The top of our battery case is in two pieces, and I need the part that joins them from below. Measure y back from the case's front face and x from its middle.

The front panel's top strip covers y 0 to 16. The lid starts at y 16.6. Both are 1.5 mm steel with their undersides level. The panel's front wall is 1.5 mm thick, and the bend to its strip has an inside radius of 1.2 mm.

Your part stays with the lid. The lid is laid on 16 mm too far back and slid forward, so the part has to pass under the strip. Three M3 countersunk screws then come down through the strip at y 8, x 0 and ±179.

The side walls are 437.6 mm apart, and angle rails along them begin at y 35 and leave 415 mm between them. Below there are 5 mm free. Quantity: 3,000 a year.

The job is to hold two flush sheets level and give three screws something to bite. A flat strip spot-welded under the lid does it, and the lid itself can stay flat, with no step formed in its edge.

I cut it by laser from 1.5 mm DC01, 413 x 30 mm. At that width it passes between the rails while the lid still lies too far back. It runs from y 3 to 33. The front edge clears the panel's inside bend, which ends at y 2.7, and the rear edge stops 2 mm before the rails. That puts 13.6 mm ahead of the lid's edge and leaves 16.4 mm under the lid for the welds.

Three 4.2 mm holes at y 8 take self-clinching M3 nuts, pressed in from below so that the top stays flat and slides under the strip. The corners are rounded to 2 mm.

The model, in OpenSCAD:

```openscad
// Lid tongue.

$fn = 96;

CLINCH_HOLE = 4.2;  // M3 clinch nut shank
HEIGHT = 221.5;
COVER_T = 1.5;  // lid, its rails and front panel
TRAY_H = HEIGHT - COVER_T;
PANEL_FLANGE = 16;
SCREW_XS = [-179, 0, 179];
STRIP_SCREWS = [for (x = SCREW_XS) [x, PANEL_FLANGE / 2]];
TONGUE_W = 413;
TONGUE_Y = 3;
TONGUE_D = 30;
TONGUE_CORNER = 2;
eps = 0.01;

module flat(length, width, t, corner = 1) {
    linear_extrude(t)
        offset(r = corner)
            square([length - 2 * corner, width - 2 * corner], center = true);
}

module tongue() {
    translate([0, 0, TRAY_H - COVER_T])
        difference() {
            translate([0, TONGUE_Y + TONGUE_D / 2, 0])
                flat(TONGUE_W, TONGUE_D, COVER_T, TONGUE_CORNER);
            for (p = STRIP_SCREWS)
                translate([p[0], p[1], -eps])
                    cylinder(d = CLINCH_HOLE, h = COVER_T + 2 * eps);
        }
}

tongue();
```
